- Job: the turning frame of a nine-place pipette stand. It carries the top disc and steadies the pipettes' lower bodies.
- Datum: its lower end, on the 33 mm flange of the lower bush. That bush's barrel reaches 10 mm up inside, 28.2 mm across, narrowing 0.5° a side.
- Upper bush: 12 mm across, 6 mm long under an 18 mm flange that rests at 106 mm.
- Fixed column inside: 25.1 mm across at 12 mm up, narrowing to 20 mm at 98.5 mm, then a 9.75 mm pivot.
- Top disc: nine ribs at 40° rest at 87 mm, from 19.5 mm out. Keyways 19 to 20.8 mm out, 2 mm wide at 87 mm, flare down to 78 mm. Centre hole 28.3 mm; top face at 94 mm.
- Cap: M28 × 2 internal thread from 97.5 mm up.
- Pipettes: 25 mm bodies midway between the ribs, axes 81 mm out at 8 mm up, swinging inward.
- Loads: 13.5 N on the disc, 0.3 N m tilt, 70 N up at the cap.
- White; 20,000 a year.

The bodies need a stop low down and the disc needs support high up, both true to the bearings. One ABS moulding ties them together: a scalloped ring, nine L-shaped fins, a sleeve and a threaded neck.

The ring is 164 mm across, 16 mm high and 3 mm thick. Its scallops have a 13 mm radius, so a 25 mm body has about 1 mm of sideways room.

Fins, sleeve and the ring's inside are drafted both ways from a line 15 mm up, where the mould halves meet. The fins are thickest there, 3 mm, and thin to 1.7 mm at the top, which lets them enter the 2 mm keyways. They end at 87 mm, under the disc's ribs.

The M28 neck is 19 mm high, and two jaws in the mould form its thread. Twelve crush ribs in each bush seat, 0.2 mm tight, hold the bushes without a close bore tolerance. The bore clears the column everywhere else.

The model, in FreeCAD:

```python
"""Rotor."""

import math
import FreeCAD as App
import Part
from FreeCAD import Vector

PLACES = 9
PITCH = 360 / PLACES
WALL = 2.5
THIN_WALL = 2
DRAFT = 0.5  # ribs, fins and tall walls
SEAT_DRAFT = 1
RIM_DRAFT = 3
EASE = 0.5  # broken edges
LEAD_IN = 1
ROOT_R = 0.7  # inside corners
FIT_PLAY = 0.3
CRUSH_RIBS, CRUSH_R, CRUSH = 12, 0.8, 0.2  # ribs that grip the bushes, tight on the diameter
RING_R, RING_H, RING_WALL = 82, 16, 3
SCALLOP_R, SCALLOP_AT = 13, 82
CORNER_R, INNER_CORNER_R = 3, 1
FIN_R, FIN_T, FIN_KNEE, SLEEVE_D = 38, 3, 6, 33.5
FIN_H, FIN_PARTING, SLEEVE_BORE, SLEEVE_RIB_H = 87, 15, 28.5, 30
NECK_D = 28
NECK_H = 19
NECK_BORE = 21.5
BUSH_D = 12
HUB_BORE, HUB_H = BUSH_D + FIT_PLAY, 6
THRUST_D = 28.2
ROTOR_H = FIN_H + NECK_H
ORIGIN, UP = Vector(0, 0, 0), Vector(0, 0, 1)


def lean(height, angle=DRAFT):
    """How far a drafted face moves over a height."""
    return height * math.tan(math.radians(angle))


def lobed(z, height, inset, corner_r, taper):
    """A drafted tier: a circle with a round seat at each place."""
    shift = lean(height, taper)
    reach, gap = RING_R - inset - corner_r, SCALLOP_R + inset + corner_r
    # A corner's centre, as seen from the axis and from the middle of the seat
    turn = math.degrees(math.acos((reach**2 + SCALLOP_AT**2 - gap**2) / (2 * SCALLOP_AT * reach)))
    swing = math.degrees(math.acos((gap**2 + SCALLOP_AT**2 - reach**2) / (2 * SCALLOP_AT * gap)))
    x, y = reach * math.cos(math.radians(turn)), reach * math.sin(math.radians(turn))

    def wall(centre, low_r, high_r, start, sweep):
        out = Vector(math.cos(math.radians(start)), math.sin(math.radians(start)), 0)
        line = Part.LineSegment(centre + out * low_r + UP * z, centre + out * high_r + UP * (z + height))
        return line.toShape().revolve(centre, UP, sweep)

    # In order around the outline
    walls = [
        wall(Vector(x, -y, 0), corner_r, corner_r - shift, -turn, turn + swing),
        wall(Vector(SCALLOP_AT, 0, 0), SCALLOP_R + inset, SCALLOP_R + inset + shift, 180 - swing, 2 * swing),
        wall(Vector(x, y, 0), corner_r, corner_r - shift, -swing, turn + swing),
        wall(ORIGIN, RING_R - inset, RING_R - inset - shift, turn, PITCH - 2 * turn),
    ]
    faces = [w.rotated(ORIGIN, UP, (i + 0.5) * PITCH) for i in range(PLACES) for w in walls]
    caps = []
    for level in (z, z + height):
        edges = [e for f in faces for e in f.Edges if abs(e.CenterOfMass.z - level) < 1e-4]
        caps.append(Part.Face(Part.Wire(edges)))
    skin = Part.makeCompound(faces + caps)
    skin.sewShape()
    return Part.makeSolid(skin)


def crush_ribs(d, z, height, taper=0):
    """Ribs in a bore, from z upward, that grip a shaft which is d across at z and narrows by its taper."""
    circle = Part.makeCircle(CRUSH_R, Vector((d - CRUSH) / 2 + CRUSH_R, 0, z))
    rib = Part.Face(Part.Wire(circle)).extrude(Vector(-lean(height, taper), 0, height))
    return [rib.rotated(ORIGIN, UP, (i + 0.5) * 360 / CRUSH_RIBS) for i in range(CRUSH_RIBS)]


def make_fin():
    """An L-shaped blade, thickest at its parting line and drafted both ways from there."""
    root, tip = SLEEVE_BORE / 2 + 1, RING_R - RING_WALL / 2
    points = [(root, 0), (tip, 0), (tip, RING_H), (FIN_R, RING_H), (FIN_R - lean(FIN_H), FIN_H), (root, FIN_H), (root, 0)]
    side = Part.Face(Part.makePolygon([Vector(x, -FIN_T, z) for x, z in points])).extrude(Vector(0, 2 * FIN_T, 0))
    knee = [e for e in side.Edges if e.CenterOfMass.distanceToPoint(Vector(FIN_R, 0, RING_H)) < 0.01]
    side = side.makeFillet(FIN_KNEE, knee)

    foot, top = FIN_T / 2 - lean(FIN_PARTING, SEAT_DRAFT), FIN_T / 2 - lean(FIN_H - FIN_PARTING)
    points = [(-foot, 0), (foot, 0), (FIN_T / 2, FIN_PARTING), (top, FIN_H),
              (-top, FIN_H), (-FIN_T / 2, FIN_PARTING), (-foot, 0)]
    blade = Part.Face(Part.makePolygon([Vector(0, y, z) for y, z in points])).extrude(Vector(RING_R, 0, 0))
    fin = side.common(blade)

    front = []
    for e in fin.Edges:
        c = e.CenterOfMass
        if FIN_R - 1 < c.x < tip - 1 and c.z > RING_H - EASE and abs(c.y) > 0.1:
            front.append(e)
    return fin.makeFillet(EASE, front)


def rim(solid, radius, z):
    """The round edge of a turned solid at a radius and a height."""
    return [e for e in solid.Edges if isinstance(e.Curve, Part.Circle)
            and abs(e.Curve.Radius - radius) < 0.01 and abs(e.Curve.Center.z - z) < 0.01]


sleeve, bore, neck_bore = SLEEVE_D / 2, SLEEVE_BORE / 2, NECK_BORE / 2
hub, ceiling = HUB_BORE / 2 + THIN_WALL, ROTOR_H - WALL
waist = RING_WALL + lean(FIN_PARTING, RIM_DRAFT)
fin = make_fin()

ring = lobed(0, RING_H, 0, CORNER_R, RIM_DRAFT)
ring = ring.makeFillet(EASE, [e for e in ring.Edges if abs(e.CenterOfMass.z - RING_H / 2) > RING_H / 2 - 0.01])
# Like the fins, the ring's inside and the sleeve's outside are drafted both ways from the parting line.
flare = lean(FIN_PARTING, RIM_DRAFT)
ring = ring.cut([
    lobed(0, FIN_PARTING, waist - flare, INNER_CORNER_R + flare, RIM_DRAFT),
    lobed(FIN_PARTING, RING_H - FIN_PARTING, waist, INNER_CORNER_R, -RIM_DRAFT),
])
fins = [fin.rotated(ORIGIN, UP, i * PITCH) for i in range(PLACES)]

# sleeve
hub_root, neck_root = hub + lean(HUB_H), neck_bore - lean(NECK_H)
section = [(bore, 0), (sleeve - lean(FIN_PARTING), 0), (sleeve, FIN_PARTING), (sleeve - lean(FIN_H - FIN_PARTING), FIN_H),
           (NECK_D / 2, FIN_H), (NECK_D / 2, ROTOR_H), (HUB_BORE / 2, ROTOR_H), (HUB_BORE / 2, ROTOR_H - HUB_H),
           (hub, ROTOR_H - HUB_H), (hub_root, ceiling), (neck_root, ceiling),
           (neck_bore, FIN_H - LEAD_IN), (bore - lean(FIN_H, SEAT_DRAFT), FIN_H - 2 * THIN_WALL), (bore, 0)]
column = Part.Face(Part.makePolygon([Vector(x, 0, z) for x, z in section])).revolve(ORIGIN, UP, 360)
column = column.makeChamfer(EASE, rim(column, NECK_D / 2, ROTOR_H) + rim(column, bore, 0))
column = column.makeFillet(ROOT_R, rim(column, hub_root, ceiling) + rim(column, neck_root, ceiling)
                           + rim(column, NECK_D / 2, FIN_H))
column = column.fuse(crush_ribs(THRUST_D, LEAD_IN, SLEEVE_RIB_H, DRAFT) + crush_ribs(BUSH_D, ROTOR_H - HUB_H, HUB_H))

rotor = ring.fuse(fins + [column]).removeSplitter()
roots = []  # the fins' roots
for e in rotor.Edges:
    c = e.CenterOfMass
    if e.Length > FIN_PARTING and bore + 1 < math.hypot(c.x, c.y) < sleeve + 1:
        roots.append(e)
rotor = rotor.makeFillet(EASE, roots)

result = rotor
Part.show(result)
```
